Each front arm of a drone stands on a short folding leg, hinged on an M2 cross screw 19.8 mm above the ground. The leg turns in a 7.3 mm wide slot that clears a 3.3 mm radius round the hinge and has two stops, one with the leg 10 degrees outboard of vertical and one with it raised 87 degrees inboard; the screw clamps it sideways, so it stays where it is put. In a bad landing one leg takes the craft's whole 14 N, on grass, gravel or concrete, and the standing height needs at least 5 mm of adjustment; 100 are made a year.

Leaning 10 degrees past vertical, the leg is pushed onto its stop by the craft's own weight, so it needs no latch in a landing straight down. The lean sets its length: 19.8 / cos 10° = 20.1 mm from hinge to sole. The sole is cut at the same angle and stands level.

The weight holds the leg only against an inboard drag of up to tan 10° = 0.18 of the load, and grass, gravel and concrete all give more. A craft that drifts outboard over a leg as it lands can therefore fold it, and then sinks onto its belly. That misses the need, for a bad landing seldom comes straight down. The lowered leg must be locked: a 2 mm steel pin, pulled out for folding, must go through the leg and both sides of the slot 4 mm below the hinge, and those sides must reach 7 mm below it. A caught foot then loads the pin with 14 x 27 / 4 = 95 N, which is 7 MPa on the 2 x 7 mm where it bears in the leg. Until that is done, the craft must be landed without drift.

The section is 7 x 6 mm. Seven millimetres leaves 0.3 mm in the slot, and the 3 mm radius round the hinge leaves 0.3 mm as well. The landing load is small for this section: 14 N on the 7 x 3.8 mm beside the hinge hole is 0.5 MPa. Bending counts for more. If the foot catches and the whole 14 N pushes it outboard, 27 mm from the hinge with the foot screw 7 mm out, that is 380 N mm. A hinge passes no moment, so the leg bends most at the lower edge of its stop, and by less than that. Even the whole of it on the section at the hinge hole, with a modulus of 7 x (6³ - 2.2³) / 36 = 40 mm³, would be only 9.5 MPa, and printed PETG bears about 40 MPa along its layers.

A 2.6 mm pilot hole, 14 mm deep, runs up from the sole. An M3 x 12 set screw forms its own thread there and can stand out up to 7 mm, with 5 mm still held.

The leg is printed solid in PETG, lying on its side. Its layers then run from hinge to sole, and a landing doesn't pull them apart.

The model, in FreeCAD:

```python
"""Leg. Hangs along -z from its pivot; the sole is level when it leans on its stop."""

import math
import FreeCAD as App
import Part
from FreeCAD import Vector

FRONT_MOTOR = (199, 147, 30)  # x, y, and z of the pad's top
LEG_PIVOT = (0, -10.2)
LEG_LEAN = 10
LEG_W = 7
LEG_T = 6
LEG_LENGTH = (FRONT_MOTOR[2] + LEG_PIVOT[1]) / math.cos(math.radians(LEG_LEAN))
FOOT_LENGTH = 12
CORNER = 0.5  # chamfer at the ends of the sole

lean = math.radians(LEG_LEAN)
right, left = [(s * LEG_T / 2, -LEG_LENGTH - s * LEG_T / 2 * math.tan(lean)) for s in (1, -1)]
dx, dz = CORNER * math.cos(lean), CORNER * math.sin(lean)
outline = [
    (LEG_T / 2, 0),
    (right[0], right[1] + CORNER),
    (right[0] - dx, right[1] + dz),
    (left[0] + dx, left[1] - dz),
    (left[0], left[1] + CORNER),
    (-LEG_T / 2, 0),
]
y = -LEG_W / 2
points = [Vector(x, y, z) for x, z in outline]
top = Part.Arc(points[-1], Vector(0, y, LEG_T / 2), points[0]).toShape()
profile = Part.Face(Part.Wire(Part.makePolygon(points).Edges + [top]))
leg = profile.extrude(Vector(0, LEG_W, 0))
leg = leg.cut(Part.makeCylinder(1.1, LEG_W + 2, Vector(0, y - 1, 0), Vector(0, 1, 0)))

# the long edges; the chamfer runs on around the tangent top
leg = leg.makeChamfer(0.4, [e for e in leg.Edges if e.Length > 10])

# pilot hole of the foot screw, begun 1 below the slanted sole
leg = leg.cut(Part.makeCylinder(1.3, FOOT_LENGTH + 2 + 1, Vector(0, 0, -LEG_LENGTH - 1)))

result = leg
Part.show(result)
```
